A pushing star drives six forked links, and one pin joins each link to its leg of the star. The leg is 10 mm wide and holds a plain bush of 10 mm bore; the fork is 20 mm wide with an 11 mm slot, and its holes are 10 mm. The link swings about 33° and pushes with up to 3.6 kN as the machine tears coconut husk, wet and fibrous, 200 times an hour. The six joints stand 60° apart, 40 mm from the centre, and must come apart with hand tools. We need 240 pins a year.

Strength is easily had at this size: shear over two sections is 3,600 / (2 × 78 mm²) = 23 MPa, and bending between the fork's sides is about 97 MPa. Wear in the bush and rust from wet husk matter more, so the pin is stainless 420, turned, hardened, ground and passivated.

It is ground to 9.97 mm, which leaves 0.03 mm of play in a 10 mm hole. Both ends have an 8 mm groove, 1.05 mm wide, for a standard clip that pulls off with pliers. The grooves are 21.5 mm apart, so the 20 mm fork has 1.5 mm of end play for thick plate.

Beyond each groove 1.8 mm of pin remains to back the clip, for a total length of 27.2 mm.

The model, in FreeCAD:

```python
"""Spider pin."""

import FreeCAD as App
import Part
from FreeCAD import Vector

PIN_D = 10
PIN_END = 1.8
CLIP_GROOVE, CLIP_W = 8, 1.05  # DIN 6799 size 8
PIN_PLAY = 0.03
COUPLER_T = 20


def turned(*profile):
    """A body of revolution about z, from its half section as (radius, z) points."""
    points = [Vector(x, 0, z) for x, z in profile]
    face = Part.Face(Part.makePolygon(points + points[:1]))
    return face.revolve(Vector(0, 0, 0), Vector(0, 0, 1), 360)


SPIDER_GRIP = COUPLER_T + 1.5
grip = SPIDER_GRIP

r, groove, top = (PIN_D - PIN_PLAY) / 2, CLIP_GROOVE / 2, grip + CLIP_W + PIN_END
end = [(r, grip), (groove, grip), (groove, grip + CLIP_W), (r, grip + CLIP_W), (r, top - 0.5), (r - 0.5, top), (0, top)]

result = turned(*[(x, grip - z) for x, z in end[::-1]], *end)
Part.show(result)
```
